Design the end closure of a landing damper. It screws on to the damper barrel, guides the sliding rod and stops the piston from coming out.

Datum is the barrel's end face. Above it the barrel has an M40 × 1.5 outside thread, 17 mm long. The rod is 29.92 mm in diameter. The piston behind it is 34 mm, its edge chamfered 0.5 mm. Oil and nitrogen at 40 bar press it on to your part with 3.6 kN whenever the foot is off the ground. The tether's pull raises this to 8 kN when one tether on this leg holds the rocket at full thrust. A keyway in the rod must be engaged by an M6 dog-point screw 5 mm below the datum, to stop the rod turning.

Seals are on the piston, so yours needn't seal. A clamp starts 19 mm above the datum; its tether ring hangs down beside your part, 26 mm from the axis at its nearest. The rod's foot rises to 23 mm below the datum. It works outdoors in dust. Four a year, tightened with a hook spanner.

Guide bore and thread must share one axis, or the rod will bind. I therefore turn the nut from aluminium 6061 bar and cut both in one chucking.

Below the datum a 10 mm lip has a 30 mm bore, which leaves 0.08 mm play on the rod. The piston overlaps the lip by 2 mm all round. Allowing for its chamfer, 8 kN presses there with about 55 MPa. The same 10 mm leaves room for the M6 dog screw halfway up.

Above the lip come a 3 mm relief for the threading tool and 12 mm of thread. The nut is 25 mm long and ends 4 mm short of the clamp.

An outside diameter of 48 mm gives the dog screw a 9 mm wall and clears the tether ring by 2 mm. Two opposite holes, 4 mm wide and deep, take the hook spanner. The nut is anodised black.

A plain nut wouldn't warn of the gas behind the piston. Unscrewed on a charged damper, the thread lets go after 15 mm, while the piston's seals are still in the barrel, and the gas drives nut and rod off the barrel with some 3 kN, and oil after them. I therefore have "RELEASE GAS FIRST" lasered into the anodising above each spanner hole, in letters 3 mm high. They show light on black, and the spanner doesn't cover them.

The part in build123d (millimetres):

```python
"""Gland nut. z = 0 is its lower face; the barrel's end face, the brief's datum, is at z = 10."""

import math
from build123d import *

def sind(angle):
    return math.sin(math.radians(angle))


def cosd(angle):
    return math.cos(math.radians(angle))


def tand(angle):
    return math.tan(math.radians(angle))


EDGE = 0.5  # lead-in chamfer
STRUT_D = 40
SLIDER_D = 30
S_GLAND = 113
S_KEY = 118
S_BARREL = 123
GLAND_NUT_D = 48
GLAND_NUT_L = 25
SPANNER_HOLE, SPANNER_DEPTH = 4, 4  # for a hook spanner


def facing(origin, z_dir, x_dir=None):
    """The place at origin whose z points along z_dir, with x as near to x_dir as it can be."""
    z = Vector(z_dir).normalized()
    if x_dir is None:
        return Location(Plane(Vector(origin), z_dir=z))
    return Location(Plane(Vector(origin), Vector(x_dir) - z * z.dot(Vector(x_dir)), z))


def polar(radius, azimuth, z=0):
    return Vector(radius * sind(azimuth), -radius * cosd(azimuth), z)


def radial(radius, azimuth, z=0):
    """The place on a cylinder about z, looking out, with x level."""
    return facing(polar(radius, azimuth, z), polar(1, azimuth), polar(1, azimuth + 90))


def half_section(points):
    """The face to revolve about z, from corners (r, z); a third number chamfers that corner."""
    corners = []
    for k, (r, z, *broken) in enumerate(points):
        here = Vector(r, 0, z)
        if broken:
            for other in (points[k - 1], points[(k + 1) % len(points)]):
                corners.append(here + (Vector(other[0], 0, other[1]) - here).normalized() * broken[0])
        else:
            corners.append(here)
    return Face(Wire.make_polygon(corners))


def drill_point(d):
    return d / 2 / tand(59)


def drilled(d, depth):
    """A blind hole down from z = 0, with its drill point."""
    return Solid.revolve(half_section([(0, 0), (d / 2, 0), (d / 2, -depth), (0, -depth - drill_point(d))]), 360, Axis.Z)


# After anodising, "RELEASE GAS FIRST" is lasered above each spanner hole, 3 high, its middle at z = 16
SPANNER_SPOTS = [radial(GLAND_NUT_D / 2, azimuth, 6) for azimuth in (0, 180)]
GLAND_KEY = radial(GLAND_NUT_D / 2, 90, S_KEY - S_GLAND)  # its dog screw keeps the slider from turning

lip, outer = S_BARREL - S_GLAND, GLAND_NUT_D / 2
with BuildPart() as nut:
    revolve(half_section([(SLIDER_D / 2, 0, EDGE), (outer, 0, 2), (outer, GLAND_NUT_L, 1), (STRUT_D / 2, GLAND_NUT_L), (STRUT_D / 2, lip + 3),
                          (STRUT_D / 2 + 0.3, lip + 3), (STRUT_D / 2 + 0.3, lip), (SLIDER_D / 2, lip)]), Axis.Z)
    with Locations(*SPANNER_SPOTS):
        add(drilled(SPANNER_HOLE, SPANNER_DEPTH), mode=Mode.SUBTRACT)
    with Locations(GLAND_KEY):
        Hole(6 / 2, outer)

result = nut.part
```
